The tool of a cross stage rides on this slide. Datum: base underside (z), centreline (x), motor-side end (y).

It sits on four guide blocks 27 mm wide, tops at z 25, centres at x ±19, y 22.7 and 69.3, with M3 threads on a 20 mm square. The ball nut's axis is at z 46: body 28 x 47 mm, flange on the motor-side end, four M5 at 45° on a 38 mm circle. Base walls come in to x ±36.5 and end at z 44.

A fixed cover must lift straight off. It is an inverted channel 62 mm wide, from z 63 to 71, with 57 mm between its sides and its underside at 68.5. Tools need four M5, 76 mm across by 74 along, and two 5 mm pins 76 mm apart.

Thrust peaks at 1.08 kN. Crash buffers, 14 mm across, put 4.5 kN on either end; those at the far end, at x ±18, z 35, need room to bulge. One side takes a switch flag. 300 yearly.

A cover that lifts off means an open top, so the slide ends in two wings with the cover between them. They spread to 88 mm above the base walls and rise to z 73, giving two tool faces 11.5 mm wide, 2 mm above the cover.

Between the wings a hump rises under the cover to z 67. The nut needs it: its upper M5 threads reach almost z 62, and the channel beside the hump is at 61.5.

The section is constant, so it is extruded in 6063-T6, sawn a little long, and milled on the block seats, the top and the motor-side end, which brings it to 92 mm. The nut's flange is drawn against that end, so it must be square to the screw: a saw cut would tilt the nut. The nut's bore is 28.5 mm, which lets the nut centre itself on the screw. The sixteen M3 are reached from above. The inner rows pass through the nut's bore and the screw's passage, so they go in before the ball screw.

Two wells, 18 mm wide and 5 deep, take the far buffers. The tool's pin holes are 5 H7.

The part in CadQuery (millimetres):

```python
"""Y carriage."""

import math
import cadquery as cq

SIDES = (1, -1)
PITCH = {3: 0.5, 4: 0.7, 5: 0.8, 6: 1}
CLEARANCE = {3: 3.4, 4: 4.5, 5: 5.5, 6: 6.6}
COUNTERBORE = {3: 6, 4: 8, 5: 10, 6: 11}
DRILL_POINT = 140
LEAD_IN, EDGE_BREAK = 0.5, 0.3
REAM_STOCK, REAM_RUN_OUT = 0.2, 0.6
DOWEL_D = 5
DOWEL_HOLE = 9
DIE_RADIUS = 0.4
RUNNING_GAP = 1  # between a carriage and the walls
SEAT_STOCK = 0.5  # left on seats and shoulders for milling
FLOAT = 0.2  # the second rail, its blocks and the far support of X stand clear of their shoulders
FLAG_SPAN, FLAG_THREAD, FLAG_DEPTH = 15, 4, 6  # in the carriage's side, for the flag that trips the switches
COVER_T = 2.5
NUT_D = 28
FLANGE_T = 10
NUT_PCD = 38
NUT_BORE_L = 48
PASSAGE_D = 20
NUT_ROOM = 0.5  # in the carriage's bore: the nut centres itself on the screw before its flange is drawn tight
NUT_BORE_D = NUT_D + NUT_ROOM
NUT_SCREW = (5, 20)
BUMPER_ROOM, BUMPER_SINK = 18, 5  # the far pair has wells to bulge in: in the support on X, in the carriage on Y

# Sizes of the short module, Y
width, axis_z, cover_top = 88, 46, 71
inside_x = 36.5
cover_half, lip_z = 31, 63

# Miniature size 12 rails with long blocks
rail_x, seat_z = 19, 12
block_w, block_h = 27, 13
block_square, block_screw, block_screw_in, block_end = 20, (3, 8), 3, 22.7

carriage_l, carriage_top, cover_gap = 92, 73, 1.5
wing_z, wing_bevel = 46, (2, 4)
hump_half, shoulder_h = 25.5, 2
tool_x, tool_span, tool_thread, tool_depth = 38, 74, 5, 10
flag_z = 65
far_bumper = (18, 35)

block_top = seat_z + block_h
block_screw_seat = block_top + block_screw[1] - block_screw_in


def tap_depth(screw, grip):
    """The thread runs a pitch and a half past the screw's tip, to the next half millimetre."""
    d, length = screw
    return math.ceil(2 * (length - grip + 1.5 * PITCH[d])) / 2


def drilled_hole(d, depth, core_d, core_depth, lead_in=0.0):
    """A hole over a deeper, narrower drilled core, for cutEach."""
    point_length = core_d / 2 / math.tan(math.radians(DRILL_POINT / 2))
    profile = [(0, 0), (d / 2 + lead_in, 0)]
    if lead_in:
        profile.append((d / 2, -lead_in))
    profile += [
        (d / 2, -depth),
        (core_d / 2, -depth),
        (core_d / 2, -core_depth),
        (0, -core_depth - point_length),
    ]
    tool = cq.Workplane("XZ").polyline(profile).close().revolve(360, (0, 0, 0), (0, 1, 0)).val()
    return lambda loc: tool.moved(loc)


def tapped_hole(d, depth, lead_in=0.0):
    return drilled_hole(d, depth, d - PITCH[d], depth + 2 * PITCH[d], lead_in)


def at(*corners):
    """Picks the edges at these corners of the section, on both sides."""
    return lambda e: any(
        math.hypot(abs(e.Center().x) - x, e.Center().z - z) < 1e-4 for x, z in corners
    )


# Section, from the bottom up
x, body, wing = width / 2, inside_x - RUNNING_GAP, cover_half + cover_gap
channel, hump = lip_z - cover_gap, cover_top - COVER_T - cover_gap
rib_z = block_top - SEAT_STOCK - shoulder_h
right_shoulder = rail_x - block_w / 2
left_shoulder = -(right_shoulder - FLOAT)
half = [
    (body, block_top),
    (body, wing_z),
    (x - wing_bevel[0], wing_z),
    (x, wing_z + wing_bevel[1]),
    (x, carriage_top),
    (wing, carriage_top),
    (wing, channel),
    (hump_half, channel),
    (hump_half, hump),
]
outline = (
    [(right_shoulder, rib_z), (right_shoulder, block_top)]
    + half
    + [(-px, pz) for px, pz in reversed(half)]
    + [(left_shoulder, block_top), (left_shoulder, rib_z)]
)

carriage = cq.Workplane("XZ").polyline(outline).close().extrude(-carriage_l)
carriage = carriage.edges("|Y").filter(at(half[2], half[3], half[6], half[7])).fillet(DIE_RADIUS)
carriage = carriage.edges("|Y").filter(at((hump_half, hump))).fillet(1)
carriage = carriage.edges("|Y").filter(at((body, wing_z))).fillet(2)

# for the DIN 69051 nut
front = cq.Workplane("XZ")
carriage = (
    carriage.copyWorkplane(front)
    .pushPoints([(0, axis_z)])
    .cboreHole(PASSAGE_D, NUT_BORE_D, NUT_BORE_L)
    .faces("<Y")
    .edges(cq.selectors.RadiusNthSelector(-1))
    .chamfer(LEAD_IN)
)
nut_square = NUT_PCD / math.sqrt(2)
carriage = (
    carriage.copyWorkplane(front)
    .pushPoints([(sx * nut_square / 2, axis_z + sz * nut_square / 2) for sx in SIDES for sz in SIDES])
    .cutEach(tapped_hole(NUT_SCREW[0], tap_depth(NUT_SCREW, FLANGE_T)), True)
)

# Block screws
top = cq.Workplane("XY", origin=(0, 0, carriage_top))
block_holes = [
    (side * (rail_x + i * block_square / 2), middle + j * block_square / 2)
    for side in SIDES
    for i in SIDES
    for middle in (block_end, carriage_l - block_end)
    for j in SIDES
]
carriage = (
    carriage.copyWorkplane(top)
    .pushPoints(block_holes)
    .cboreHole(
        CLEARANCE[block_screw[0]],
        COUNTERBORE[block_screw[0]],
        carriage_top - block_screw_seat,
        carriage_top - block_top,
    )
)

# Flag
carriage = (
    carriage.copyWorkplane(cq.Workplane("YZ", origin=(width / 2, 0, 0)))
    .pushPoints([(carriage_l / 2 + side * FLAG_SPAN / 2, flag_z) for side in SIDES])
    .cutEach(tapped_hole(FLAG_THREAD, FLAG_DEPTH, EDGE_BREAK), True)
)

# Tool
carriage = (
    carriage.copyWorkplane(top)
    .pushPoints([(i * tool_x, carriage_l / 2 + j * tool_span / 2) for i in SIDES for j in SIDES])
    .cutEach(tapped_hole(tool_thread, tool_depth, LEAD_IN), True)
)
carriage = (
    carriage.copyWorkplane(top)
    .pushPoints([(side * tool_x, carriage_l / 2) for side in SIDES])
    .cutEach(
        drilled_hole(DOWEL_D, DOWEL_HOLE, DOWEL_D - REAM_STOCK, DOWEL_HOLE + REAM_RUN_OUT, LEAD_IN),
        True,
    )  # H7, for the tool's ISO 2338 pins
)

# Bumper wells
wells = (
    cq.Workplane("XZ", origin=(0, carriage_l, 0))
    .pushPoints([(side * far_bumper[0], far_bumper[1]) for side in SIDES])
    .circle(BUMPER_ROOM / 2)
    .extrude(BUMPER_SINK)
)

result = carriage.cut(wells)
```
